Two sprung contacts carry the current from a swinging fuseholder into its fixed hinge. Each takes half of 100 A. Datum: the swing axis; X forward, Z up, and Y from the contact's own middle.

- It is riveted to the hinge's flat plate, top face at Z 41.5, with 4 mm rivets at X −38 and −30. The plate's front edge is at X −24.
- A lobe on the fuseholder wipes onto it at X −20.5, Z 6, over Y −6 to +0.5.
- It must press with at least 25 N by itself. A separate steel leaf behind it adds more.
- The nearest side wall is at Y +9.5.
- Current density below 3.5 A/mm² along the free length.
- Outdoors, greased at each refuse; must keep its force when warm.
- 200,000 a year.

The same strip has to conduct and to spring, also when warm, so it is chromium copper, hard rolled and silvered. It is stamped and bent from strip, one thickness throughout.

At 12 × 1.52 mm the section is 18.2 mm², or 50 / 18.2 = 2.7 A/mm². The rivet holes narrow it, but there it lies flat on the hinge, which takes the current over.

The strip runs level to the plate's edge, turns down through one bend of 2 mm inside radius, and ends at Z 1, 5 mm below the contact point. From the plate's edge to the contact point, 4.3 mm of bend and 33.5 mm of straight strip can flex, 37.8 mm in all. The stiffness is 3 × 128,000 × 3.5 / 37.8³ = 25 N/mm, so a lobe that pushes it back 1.2 mm meets about 30 N; 0.9 mm would give only 22 N. The lever at the plate's edge is 36.3 mm, so the bending stress is then 30 × 36.3 / 4.6 = 237 MPa, about half the yield of hard strip.

The strip is drawn free, as it is made. Bent through 90°, its front face would stand at X −20.5, just where the closed lobe stands, and it would press with 0 N. A set of 1.5° further forward is 33.5 × tan 1.5° = 0.9 mm at Z 6, so it would press with only 22 N and miss the 25 N. The strip is therefore bent through 88°. Its end stands 1.4 mm further forward, which is 1.4 × 36.3 / 41.3 = 1.2 mm at Z 6, and the closing lobe pushes it back from X −19.3 to X −20.5.

Two 4.2 mm holes keep it from turning. The end corners are rounded to 2 mm.

The part in build123d (millimetres):

```python
"""Contact finger."""

from build123d import *

LOBE_X = -20.5
HINGE_TOP = 41.5
FINGER_T = 1.52
FINGER_W = 12
FINGER_R = 2
FINGER_BACK = -44
FINGER_END = 1
FINGER_FORWARD = 1.4  # free, its end stands so far in front of where the closed lobe holds it: a bend of 88 degrees
RIVET_HOLE = 4.2
RIVET_X = (-38, -30)
SMALL_CORNER = 2
FINGER_PATH = [(FINGER_BACK, HINGE_TOP + FINGER_T / 2), (LOBE_X - FINGER_T / 2, HINGE_TOP + FINGER_T / 2), (LOBE_X - FINGER_T / 2 + FINGER_FORWARD, FINGER_END)]


def bent(path, t, width, radius, corner):
    """A strip along a middle line, with rounded corners at its ends."""
    with BuildPart() as strip:
        with BuildSketch(Plane.XZ):
            with BuildLine():
                FilletPolyline(path, radius=radius + t / 2)
            trace(line_width=t)
        extrude(amount=width / 2, both=True)
        if corner:
            ends = [(x, y, z) for x, z in (path[0], path[-1]) for y in (-width / 2, width / 2)]
            fillet([strip.edges().sort_by_distance(end)[0] for end in ends], corner)
    return strip.part


path = FINGER_PATH
t = FINGER_T
radius = FINGER_R
corner = SMALL_CORNER

with BuildPart() as leaf:
    add(bent(path, t, FINGER_W, radius, corner))
    with Locations([(x, 0, HINGE_TOP) for x in RIVET_X]):
        Hole(RIVET_HOLE / 2)

result = leaf.part
```
